A mini servo drives one layer of a robotic hand through this gear.

Servo side: standard spline with 25 teeth, 5.9 mm over the tips and 5.4 at the root, tapped M3 for 6.5 mm. Call the spline's end face z = 0. The servo's fixed collar, 12 mm across, stops at z = −3.8.

Driven side: an acetal gear with 32 teeth of module 0.8, 20° pressure angle, on a parallel axis 25.6 mm away. Its teeth lie between z = −3.4 and z = 3.1. The ratio is 1:1.

Torque is 0.5 N m in regular work and 1.5 N m in a rare stall, dry and indoors. The gear goes on after the servo is mounted and must come off again for a servo change. Access is from +z only. We need 20 a year.

The ratio and the centre distance fix 32 teeth of module 0.8. At 20 a year I turn blanks from acetal bar, rotary-broach the spline and hob the teeth. Acetal runs dry against its partner.

The teeth are 6.5 mm wide, the partner's full width. The tooth force is 0.5 / 0.0128 = 39 N, for which I estimate 19 MPa at the root. A stall triples that to 57, still under the yield of 65, but with little to spare. Each tooth is thinned by 0.12 mm for backlash.

The spline pocket is 3.4 mm deep, which leaves 0.4 mm over the servo's collar. It is 0.02 mm a side tighter than the spline, so it grips without play. Beyond it the gear is solid apart from a 3.2 mm hole. A low hub, 11 mm across and 1.5 high, brings this web to 4.6 mm under the head of the M3 screw, which holds the gear on and comes out from the front. The spline still grips then. To push the gear off, turn an M3 grub screw flush into the spline and drive an M4 screw into the 3.2 mm hole: it forms its own thread in the acetal and bears on the grub screw.

The part in FreeCAD (millimetres):

```python
"""Servo gear. Its back face lies on z = 0 here, which is z = -3.4 in the brief; +z points the same way."""

import math
import FreeCAD as App
import Part
from FreeCAD import Vector

SCREW_HOLE = 3.2
MODULE = 0.8
TEETH = 32
GEAR_W = 6.5
BACKLASH = 0.12
PRESSURE_ANGLE = 20
CENTRES = MODULE * TEETH
LONE_Y = -21.5  # middle of the driven gear's bearing support, along the axis from the servo's mounting face
GEAR_AT = 5  # from that middle to the driven gear
SPLINE = (25, 5.9, 5.4)  # standard servo spline: teeth, tip and root diameter
SPLINE_GRIP = 0.02  # a side
SPLINE_TOP = 13.4  # the spline's end face, from the servo's mounting face
SERVO_GEAR_AT = -LONE_Y - GEAR_AT - GEAR_W
SERVO_HUB = (11, 1.5)


def polar(r, degrees):
    return Vector(r * math.cos(math.radians(degrees)), r * math.sin(math.radians(degrees)), 0)


def outline(points):
    """A closed face through points."""
    return Part.Face(Part.makePolygon(points + points[:1]))


def gear_teeth():
    """Involute teeth, the first on +x."""
    pitch = CENTRES / 2
    base, root, tip = pitch * math.cos(math.radians(PRESSURE_ANGLE)), pitch - 1.25 * MODULE, pitch + MODULE
    involute = lambda r: math.degrees(math.sqrt((r / base) ** 2 - 1) - math.acos(base / r)) if r > base else 0.0
    half = lambda r: 90 / TEETH - math.degrees(BACKLASH / 2 / pitch) + involute(pitch) - involute(r)
    edges = []
    for k in range(TEETH):
        at = 360 * k / TEETH
        for s in (-1, 1):
            edges.append(Part.makeLine(polar(root, at + s * half(base)), polar(base, at + s * half(base))))
            edges.append(Part.Arc(*[polar(r, at + s * half(r)) for r in (base, pitch, tip)]).toShape())
        edges.append(Part.makeLine(polar(tip, at - half(tip)), polar(tip, at + half(tip))))
        edges.append(Part.makeLine(polar(root, at + half(base)), polar(root, at + 360 / TEETH - half(base))))
    return Part.Face(Part.Wire(Part.sortEdges(edges)[0]))


def spline_points(grip=0):
    teeth, tip, root = SPLINE
    return [polar((root if k % 2 else tip) / 2 - grip, 180 * k / teeth) for k in range(2 * teeth)]


height = GEAR_W + SERVO_HUB[1]
hub = Part.makeCylinder(SERVO_HUB[0] / 2, height)
hub = hub.makeChamfer(0.4, [e for e in hub.Edges if e.CenterOfMass.z > height - 0.01])

part = gear_teeth().extrude(Vector(0, 0, GEAR_W)).fuse(hub).removeSplitter()
part = part.cut(outline(spline_points(SPLINE_GRIP)).extrude(Vector(0, 0, SPLINE_TOP - SERVO_GEAR_AT)))
part = part.cut(Part.makeCylinder(SCREW_HOLE / 2, height + 2, Vector(0, 0, -1)))

result = part
Part.show(result)
```
